- The inner side of a robot's shin, between knee and ankle. Four a year; one shape should fit both legs.
- Datum: the knee axis; the ankle's pitch axis is 90 mm below it.
- On each axis: a flanged ball bearing, 8 mm outside, opposite the joint's motor.
- A battery holder ties this plate to the shin's outer side. Its M2 threads are 14.5 mm forward, 25.5 and 35.5 mm down.
- A cross post takes an M2 screw 6 mm back, 32 mm down.
- A small circuit board stands on M2 studs on the centre line, 25 and 49 mm down.
- With the ankle bent fully, the foot's top edge swings up to 11 mm ahead of the centre line, 45 to 47 mm down.
- Load: the robot weighs 21 N and may stand on one leg; falls add shocks.

Everything on this plate lies in one plane, so it stays flat: laser-cut 5052 sheet, with the two bearing seats reamed to 8.02 mm for retaining compound.

The board's studs screw straight into the sheet. At 2 mm an M2 thread gets five turns; 1.5 mm would give fewer than four.

The outline follows its neighbours. It is 10.5 mm in radius round each axis, and a lobe reaches 19 mm forward to carry the battery holder's screws. Just below, the foot's edge would strike the lobe's slope, so the front edge is cut back to 10 mm from the centre line. That leaves about 1 mm at full ankle bend.

Both bearing seats have a lead-in on both faces, so bearings can enter from either side and the same plate fits both legs. A 16 × 9 mm slot above the ankle takes out weight.

The part in build123d (millimetres):

```python
"""Shin inner plate."""

from types import SimpleNamespace
from build123d import *

THICK = 2
M2, M3 = 2, 3
CLEAR = {M2: 2.4, M3: 3.4}
SLEEVE = SimpleNamespace(long=2, d=3, bore=2.1, hole=3.2)  # in the plastic cover over the circuit board
BONDED = 0.02
SEAT_EDGE = 0.3
LEG_IDLER = SimpleNamespace(bore=3, d=8, wide=4, flange=9.5, flange_t=0.9, race=4.6, shim=6, shim_t=0.5)  # F693ZZ
SHIN = 90
EYE = 10.5  # radius of a leg plate round its axis
CRADLE_SCREWS = [(-14.5, -25.5), (-14.5, -35.5)]
SHIN_POST_AT = (6, -32)
SHIN_RELIEF = [(-10, -43, 2), (-10, -50, 3)]  # in the inner plate's front edge, for the instep at full ankle pitch
SHIN_COVER = SimpleNamespace(z=-37, long=50, wide=24, wall=1.2, floor=SLEEVE.long, mouth=12)
SENSOR_BOARD = SimpleNamespace(long=46, wide=20, t=1, holes=[(-12, 0), (12, 0)])


def outline(corners, radius=0):
    """A face through corners (u, v), all rounded by radius, or (u, v, own radius)."""
    with BuildSketch() as face:
        Polygon(*[corner[:2] for corner in corners], align=None)
        for u, v, *own in corners:
            if round_by := (own[0] if own else radius):
                fillet(face.vertices().sort_by_distance((u, v, 0))[0], round_by)
    return face.sketch


def bearing_seat(bearing, t):
    """A reamed seat down from z = 0 through sheet, with its lead-in."""
    r = (bearing.d + BONDED) / 2
    with BuildPart() as seat:
        with BuildSketch(Plane.XZ):
            Polygon((0, 0), (r + SEAT_EDGE, 0), (r, -SEAT_EDGE), (r, -t), (0, -t), align=None)
        revolve(axis=Axis.Z)
    return seat.part


def facing(point, z, x=None):
    """A place at point with its z, and its x if that matters, along the given ways."""
    return Location(Plane(point, x or ((1, 0, 0) if abs(z[0]) < 0.9 else (0, 1, 0)), z))


SHIN_COVER_SCREWS = [(across, SHIN_COVER.z + along) for along, across in SENSOR_BOARD.holes]


def shin_plate_outline(relief=()):
    """From knee to ankle, with a lobe to the front for the battery cradle. The knee axis is the origin, and forward is -x."""
    with BuildSketch() as plate:
        add(outline([(EYE, 0), (-EYE, 0), (-EYE, -12, 3), (-19, -21, 3), (-19, -41, 3), *relief, (-12, -54, 3), (-12, -66, 3), (-EYE, -SHIN),
                     (EYE, -SHIN), (12, -66, 3), (12, -12, 3)]))
        with Locations((0, 0), (0, -SHIN)):
            Circle(EYE)
        with Locations(*CRADLE_SCREWS, SHIN_POST_AT):
            Circle(CLEAR[M2] / 2, mode=Mode.SUBTRACT)
    return plate.sketch


with BuildPart() as plate:
    with BuildSketch(Plane.XZ):
        add(shin_plate_outline(SHIN_RELIEF))
        with Locations(*SHIN_COVER_SCREWS):
            Circle(M2 / 2, mode=Mode.SUBTRACT)
        with Locations((0, -71)):
            SlotOverall(16, 9, rotation=90, mode=Mode.SUBTRACT)
    extrude(amount=THICK / 2, both=True)
    with Locations(*[facing((0, way * THICK / 2, z), (0, way, 0)) for way in (1, -1) for z in (0, -SHIN)]):
        add(bearing_seat(LEG_IDLER, THICK), mode=Mode.SUBTRACT)

result = plate.part
```
